A wafer gripper has two jaw arms that open sideways, each towards a flat aluminium end plate. I need the soft stop between arm and plate. Each gripper has two, and we build 20 grippers a year, so 40 pieces.

Measure from the plate's inner face, its lower edge, and the edge that stands on the gripper's bridge. The arm must first touch the stop when its face is 6 mm from the plate. The arm's flat face covers 16 to 26 mm from the bridge edge and 5.5 to 37.5 mm above the lower edge. Beside the stop, the end of a guide block passes up to 14.5 mm from the bridge edge and must not be touched. Centre the stop 21 mm from the bridge edge and 27.5 mm up.

The arm arrives at 25 mm/s. The drive pushes with 45 N, at worst 110 N, and one stop may take it all. It works above open wafers in a clean room, so nothing may crumble or fall.

At 25 mm/s the arm brings almost no energy, so the motor's push sets the size. The stop is a plain urethane disc, 10 mm in diameter and 6 mm thick.

The thickness fills the gap at which contact must begin. The diameter uses the whole width of the arm's face, from 16 to 26 mm, and leaves 1.5 mm to the guide block's end, so the disc can bulge. Its area is 78.5 mm², so the worst push of 110 N presses it with 1.4 MPa, and the normal 45 N with 0.6 MPa.

The disc has no hole or screw. It is glued to the end plate over its full face, so there is no metal head for the arm to strike and no fastener to work loose above the wafers.

A flat disc can be cut by plain water jet, without grit, from 6 mm urethane sheet, with no punch or mould to pay for. A laser is ruled out: it chars urethane and gives off toxic fumes, and soot from the edge could fall on the wafers.

The model, in OpenSCAD:

```openscad
// Jaw buffer. The glued face lies on z = 0. The origin is its middle, 21 mm from the plate's bridge edge and 27.5 mm above its lower edge.

$fn = 96;

JAW_BUFFER = [10, 6];

cylinder(d = JAW_BUFFER[0], h = JAW_BUFFER[1]);
```
